This deck covers the right-hand wheels of a six-wheeled vehicle and carries small equipment. 12 a year.

Datum: x aft from the middle axle, y out from the hull's middle, z up from the ground, in mm.
- It lies on supports at z 438, against the hull's side at y 206. M5 screws from above at y 229 and 276, at x -338, -224, -206, -88, 165, 204, 510.
- Two handle feet, 34 long and 16 thick, their edges rounded to 2 mm, rise along the hull's side at x -121 and 133.
- A bracket on top needs M6 threads at x 354 and 500, y 232 and 288.
- Spare M5 threads for sensors at (-224, 320) and (-88, 320), up to 250 N each in a jolt.
- Tyres rise to z 421 and reach y 378.
- Top no higher than z 455; x from -385 to 540, y to 355.
- Thrown mud, rain, people's hands.

Flush screw heads and threads for equipment both want thickness, so the deck is 12 mm 6061 plate, milled. Its top comes to z 450 and its underside stays 17 mm above the tyres.

Seven pockets from below leave a 2 mm skin. The top is smooth and sheds mud. The solid bands between the pockets lie over the supports and under every thread. At the narrower spare hole the band is 18 wide: 250 N at 44 mm outside the last screw row gives 11 N m, about 45 MPa across that row's screw hole.

The deck reaches out to y 348. The front outer corner is cut back at a slant with 40 mm radii, and the upper outside edge has a 2 mm chamfer for hands. Two notches, 36 long and 17 deep, let the handle feet through with 1 mm to spare, so the handles can be screwed to the hull and load it directly.

CAD program (CadQuery, mm):

```python
"""Right deck. z = 0 is the underside."""

import cadquery as cq

CLEARANCE = {3: 3.4, 4: 4.5, 5: 5.5, 6: 6.6}
COUNTERSUNK_HEAD = 2.24
HULL_IN, SIDE_T = 194, 12  # half the width inside; side plate
HULL_OUT = HULL_IN + SIDE_T
BROW_X = -380
SKIN = 2
DECK_T, DECK_OUT, DECK_END, DECK_EDGE = 12, 348, 535, 2
DECK_FRONT = [(BROW_X, HULL_OUT), (BROW_X, 262), (-332, DECK_OUT)]
DECK_SCREWS, DECK_SPARES = (229, 276), [(-224, 320), (-88, 320)]  # the spare holes are M5, for equipment
DECK_POCKETS = [(-329, -234), (-196, -97), (-79, 35), (41, 156), (174, 195), (213, 345), (363, 491)]
GUSSET_X = (-338, -88, 165, 510)
HANDLE_X = 6
HANDLE_T = 16
HANDLE_SPAN = 144
HANDLE_FOOT = 34
POINT_X = 427
POINT_Y = 260
POINT_BOLTS = (73, 28)
FRONT_BRACKET, REAR_BRACKET = -215, 195
STATIONS = {"front": (FRONT_BRACKET, -1), "middle": (FRONT_BRACKET, 1), "rear": (REAR_BRACKET, 1)}  # three of the supports: the x of each one's back, and the way it lies from there
RIGGER_T = 18


def prism(corners, height, radius):
    """A polygon with rounded corners, extruded up from z = 0."""
    return cq.Workplane("XY").polyline(corners).close().extrude(height).edges("|Z").fillet(radius)


def box_corners(xs, ys):
    return [(xs[0], ys[0]), (xs[1], ys[0]), (xs[1], ys[1]), (xs[0], ys[1])]


RIGGER_X = [back + way * RIGGER_T / 2 for back, way in STATIONS.values()]
DECK_HOLES = [(x, s) for x in (*GUSSET_X, *RIGGER_X) for s in DECK_SCREWS]
POINT_HOLES = [(POINT_X + a * POINT_BOLTS[0], POINT_Y + b * POINT_BOLTS[1]) for a in (-1, 1) for b in (-1, 1)]

deck = (
    cq.Workplane("XY")
    .polyline([*DECK_FRONT, (DECK_END, DECK_OUT), (DECK_END, HULL_OUT)])
    .close()
    .extrude(DECK_T)
)
for (x, y), radius in [(DECK_FRONT[1], 40), (DECK_FRONT[2], 40), ((DECK_END, DECK_OUT), 5)]:
    deck = deck.edges(cq.selectors.NearestToPointSelector((x, y, DECK_T / 2))).fillet(radius)
deck = deck.faces(">Z").edges("not <Y").chamfer(DECK_EDGE)

inner = HULL_OUT + HANDLE_T + 1
feet = [HANDLE_X + way * (HANDLE_SPAN - HANDLE_FOOT / 2) for way in (-1, 1)]
for x in feet:
    xs = (x - HANDLE_FOOT / 2 - 1, x + HANDLE_FOOT / 2 + 1)
    deck = deck.cut(prism(box_corners(xs, (HULL_OUT - 5, inner)), DECK_T, 3.5))

cells = [
    box_corners(xs, (inner + 5 if any(xs[0] - 20 < x < xs[1] + 20 for x in feet) else HULL_OUT + 6, DECK_OUT - 8))
    for xs in DECK_POCKETS[1:]
]
cells.append([
    (DECK_POCKETS[0][0], HULL_OUT + 6),
    (DECK_POCKETS[0][1], HULL_OUT + 6),
    (DECK_POCKETS[0][1], DECK_OUT - 8),
    (-310, DECK_OUT - 8),
    (DECK_POCKETS[0][0], 320),
])
for cell in cells:
    deck = deck.cut(prism(cell, DECK_T - SKIN, 9))

result = (
    deck.faces(">Z")
    .workplane(origin=(0, 0, DECK_T))
    .pushPoints(DECK_HOLES)
    .cskHole(CLEARANCE[5], COUNTERSUNK_HEAD * 5, 90)
    .pushPoints(POINT_HOLES)
    .hole(6)
    .pushPoints(DECK_SPARES)
    .hole(5)
)
```
